This part carries the wrist reducer of a robot arm above the forearm's base plate. All on one axis: the plate's face is z = 0, the reducer's seat z = 40.5 mm.

The reducer has a 42 mm body that reaches 18 mm down from its seat, and a 58 mm flange with four M2.5 screws on 50 mm, at 0, 90, 180 and 270°. The plate offers M3 screws from below on 50 mm, at 60, 120, 240 and 300°, and 3 mm dowels at 90 and 270° that stand 5 mm up.

A toothed belt arrives from 180°, between z 4.7 and 13.8, in a loop 30.2 mm wide. It is in place before this part is lowered over it. A neighbour leaves 59 mm diameter. Peak torque 11 N m. 24 a year.

It is a tube on one axis: 58 mm outside, like the reducer's flange, and 40.5 mm high. I turn it from 6061-T6, with the 42 mm bore and the seat cut together so that the reducer stands square, and anodise it.

The belt is already there, so its opening must reach the foot. A slot 34 mm wide and 17 mm high is milled straight through both sides. It gives the loop about 2 mm a side and 3 mm above, and lets the part come down over it.

What is left of the foot is two legs at 90 and 270°. Each holds two M3 threads, 9 mm deep, and a dowel hole between them. The dowels fix position and angle. If they took all of the 11 N m, each would carry 11 / 0.05 = 220 N, which is little for a 3 mm pin.

The top has four M2.5 threads, 7 mm deep, in the 8 mm wall.

The part in CadQuery (millimetres):

```python
"""Pitch housing. Carries the wrist's reducer, whose seat is z = 0, and lets the belt in at its foot."""

import math
import cadquery as cq

DOWEL = 3
DOWEL_L = 10
SPINE_T = 8
FORE_SPINE_Z = -87
PITCH_SEAT_Z, PITCH_SLOT, PITCH_FEET = -38.5, (34, 17), (60, 120, 240, 300)
REDUCERS = {
    11: dict(od=58, pcd=50, n=4, m=2.5, body=42)}
PITCH = {2.5: 0.45, 3: 0.5}


def polar(radius, degrees):
    return radius * math.cos(math.radians(degrees)), radius * math.sin(math.radians(degrees))


def circle_of(pcd, count, start=0):
    return [polar(pcd / 2, start + 360 * k / count) for k in range(count)]


def flange_holes(size):
    return circle_of(REDUCERS[size]["pcd"], REDUCERS[size]["n"])


def holes(part, places, d, depth, z=0):
    """Holes from points (x, y) at height z, upwards if depth is positive."""
    plane = cq.Workplane("XY", origin=(0, 0, z))
    return part.cut(plane.pushPoints(places).circle(d / 2).extrude(depth))


def tapped(part, places, d, depth, z=0):
    """Blind threads, drilled three pitches deeper."""
    part = holes(part, places, d, depth, z)
    drilled = depth + math.copysign(3 * PITCH[d], depth)
    return holes(part, places, round(d - PITCH[d], 2), drilled, z)


PITCH_DOWELS = circle_of(REDUCERS[11]["pcd"], 2, 90)
PITCH_SCREWS = [polar(REDUCERS[11]["pcd"] / 2, turn) for turn in PITCH_FEET]

s, foot = REDUCERS[11], FORE_SPINE_Z + SPINE_T - PITCH_SEAT_Z
housing = (
    cq.Workplane("XY", origin=(0, 0, foot))
    .circle(s["od"] / 2)
    .circle(s["body"] / 2 + 0.01)
    .extrude(-foot)
    .faces("|Z")
    .edges()
    .chamfer(0.5)
)
housing = housing.cut(
    cq.Workplane("XY", origin=(0, 0, foot))
    .box(2 * s["od"], PITCH_SLOT[0], PITCH_SLOT[1], centered=(True, True, False))
)
housing = tapped(housing, flange_holes(11), s["m"], -7)
housing = tapped(housing, PITCH_SCREWS, 3, 9, foot)
housing = holes(housing, PITCH_DOWELS, DOWEL + 0.02, DOWEL_L / 2 + 1, foot)

result = housing
```
